- Joins gear and propeller in a small drone's rotor: up to 6,660 rpm, 8.5 mN m and 0.66 N of lift, outdoors in damp grass.
- Heights are from the top face of the upper bearing, up positive.
- Two ball bearings with 2 mm bores; their inner rings are 2.9 mm across. The lower one's underside is at -11.3.
- A plastic gear hub sits from 0.6 to 4.5, and a plastic propeller adapter from 4.5 up, with its bore ending at 8.9. Both have 1.91 mm bores and must not slip.
- The propeller's screw comes down to 9.6.
- Gear and adapter are fitted first; the shaft then goes down through both bearings.
- A DIN 6799 clip, size 1.5 and 0.4 mm thick, must hold it against lift with 0.2 mm of end float.
- Yearly need: 200,000.

Damp grass would rust plain steel next to the bearings, so the shaft is stainless 304. At 200,000 a year it is headed from wire: the collar is upset instead of turning the whole length down from 2.8 mm bar.

The collar, 2.8 mm across and 0.6 high, rests on the upper bearing's inner ring only, which is 2.9 mm. It is also the stop that the gear is pressed down to. Above it, 8.1 mm is knurled at 2 mm, so the plastic bores grip. Torsion there is 16 x 8.5 / (π x 2³) = 5.4 MPa, which is slight.

Below the collar the journal is ground to 1.994 mm and slides through both bearings, plain end first. The knurl never enters one. The clip groove is 1.5 mm across and 0.45 wide, with its lower edge at -11.9. With the 0.4 mm clip that leaves 0.2 mm of float. The shaft is 21.6 mm long and ends at 8.7, clear of the propeller's screw.

The part in CadQuery (millimetres):

```python
"""Rotor shaft. z counts up from the drone's feet: the top face of the upper bearing, the brief's zero, is at z = 34.8."""

import cadquery as cq

BEARING_W = 2.5
BEARING_Z = (23.5, 32.3)
SHAFT_D, SHAFT_Z, SHAFT_COLLAR_D, SHAFT_COLLAR_H, END_FLOAT = 2, (21.9, 43.5), 2.8, 0.6, 0.2
CLIP_GROOVE = 1.5
CLIP_GROOVE_W = 0.45
CLIP_T = 0.4
SHAFT_SEAT, CLIP_Z = BEARING_Z[1] + BEARING_W, BEARING_Z[0] - END_FLOAT - CLIP_T
SHAFT_PLAY = 0.006


def rectangle(x0, x1, y0, y1):
    return [(x0, y0), (x1, y0), (x1, y1), (x0, y1)]


def turned(profile):
    """A solid of revolution about an upright axis, from (radius, z)."""
    return cq.Workplane("XZ").polyline(profile).close().revolve(360, (0, 0, 0), (0, 1, 0))


def shaft_profile():
    """Chamfered end, journal, collar and the end that is knurled."""
    r, knurl, collar = (SHAFT_D - SHAFT_PLAY) / 2, SHAFT_D / 2, SHAFT_COLLAR_D / 2
    (low, high), shoulder = SHAFT_Z, SHAFT_SEAT + SHAFT_COLLAR_H
    return [
        (0, low),
        (r - 0.2, low),
        (r, low + 0.3),
        (r, SHAFT_SEAT),
        (collar, SHAFT_SEAT),
        (collar, shoulder),
        (knurl, shoulder),
        (knurl, high - 0.3),
        (knurl - 0.2, high),
        (0, high),
    ]


shaft = turned(shaft_profile()).cut(
    turned(rectangle(CLIP_GROOVE / 2, SHAFT_D, CLIP_Z, CLIP_Z + CLIP_GROOVE_W))
)

result = shaft
```
